Wiring looms run round the outside of an engine's fan cover, and at each tie point this part gives a cable tie something to pass under. The cover's wall is painted steel sheet, 0.91 mm thick and flat at these places; measured from the wall, the tie needs a passage at least 6 mm wide and 3 mm high before painting, and the loom lies on top. The pull is only that of the leads in vibration and transport knocks of 5 g, but water must not start rust at the joint, and with eight places on each engine the need is 240,000 a year.

A hole in the fan cover would let cooling air out and bring the tie near the fan, so the tie passes under a small bridge on the outside.

At 240,000 a year a progressive die suits it: a strip of steel DC01, 6 mm wide, is cut and bent into a hat. I use 0.91 mm sheet, the same as the wall, so that both sides of the weld heat alike.

- The passage is 8 mm wide and 3 mm high. The extra width allows for the bends' inside radii of 0.91 mm, which round off its upper corners.
- The feet bring the length to 20 mm. Each keeps a flat of about 4 × 6 mm for the weld.
- The top stands 3.9 mm off the wall, so the loom stays close to the cover.

The bridges are welded on before the cover is painted, and one coat then protects parts and joints together.

CAD program (build123d, mm):

```python
"""Loom bridge. Takes a cable tie"""

import math
from build123d import *

X, Y, Z = "X", "Y", "Z"
GA20 = 0.91
BRIDGE_H = 3


def symmetric(half):
    return [*half, *[(-p[0], *p[1:]) for p in reversed(half)]]


def corners(outline):
    """Each corner with its radius and the ways in and out."""
    points = [Vector(*p[:2]) for p in outline]
    for k, p in enumerate(points):
        yield p, (*outline[k], 0)[2], (p - points[k - 1]).normalized(), (points[(k + 1) % len(points)] - p).normalized()


def closed(runs):
    """The face inside single points and three-point arcs, joined by lines."""
    edges = []
    for run, following in zip(runs, [*runs[1:], runs[0]]):
        if len(run) == 3:
            edges.append(Edge.make_three_point_arc(*run))
        if (Vector(run[-1]) - Vector(following[0])).length > 1e-6:
            edges.append(Edge.make_line(run[-1], following[0]))
    return Face(Wire(edges))


def sketch(outline):
    if isinstance(outline, (Face, Sketch)):
        return outline.face()
    runs = []
    for p, r, way_in, way_out in corners(outline):
        half = math.radians(way_in.get_angle(way_out)) / 2
        reach = r * math.tan(half)
        runs.append((p - way_in * reach, p + (way_out - way_in).normalized() * (r / math.cos(half) - r), p + way_out * reach) if r else (p,))
    return closed(runs)


def shifted(p, way_in, way_out, d):
    """A corner moved by d to the left of both its edges."""
    q = p + Vector(-way_in.Y - way_out.Y, way_in.X + way_out.X) * (d / (1 + way_in.dot(way_out)))
    return q.X, q.Y


def strip(line, t):
    """The section of bent sheet: line is one face and the metal lies to its left. Inside radii are t unless a corner names its own."""
    near, far = [], []
    for k, (p, r, a, b) in enumerate(corners(line)):
        a, b = (b, b) if k == 0 else (a, a) if k == len(line) - 1 else (a, b)
        r, bend = r or t, a.cross(b).Z
        radii = (0, 0) if abs(bend) < 1e-9 else (r + t, r) if bend > 0 else (r, r + t)
        near.append((p.X, p.Y, radii[0]))
        far.append((*shifted(p, a, b, t), radii[1]))
    return near + far[::-1]


def plane(axis, h):
    return {X: Plane.YZ.offset(h), Y: Plane.XZ.offset(-h), Z: Plane.XY.offset(h)}[axis]


def level(shape, axis, h):
    """The edges that lie wholly at h along the axis."""
    return [e for e in shape.edges() if all(abs(getattr(e @ k, axis) - h) < 1e-3 for k in (0, 0.4, 1))]


def slab(axis, outline, a, b, draft=0, edge=0):
    """An outline extruded from a to b; it narrows by draft toward b, where its rim is rounded by edge."""
    face, way = plane(axis, a) * sketch(outline), Vector(**{axis: b - a}).normalized()
    body = extrude(face if face.normal_at().dot(way) > 0 else -face, abs(b - a), dir=way, taper=draft, mode=Mode.PRIVATE).solid()
    return body.fillet(edge, level(body, axis, b)) if edge else body


def pad(axis, outline, a, b, draft=0, edge=0, mode=Mode.ADD):
    add(slab(axis, outline, a, b, draft, edge), mode=mode)


with BuildPart() as part:
    pad(X, strip(symmetric([(-10, 0), (-4, 0), (-4, BRIDGE_H)]), GA20), -3, 3)

result = part.part
```
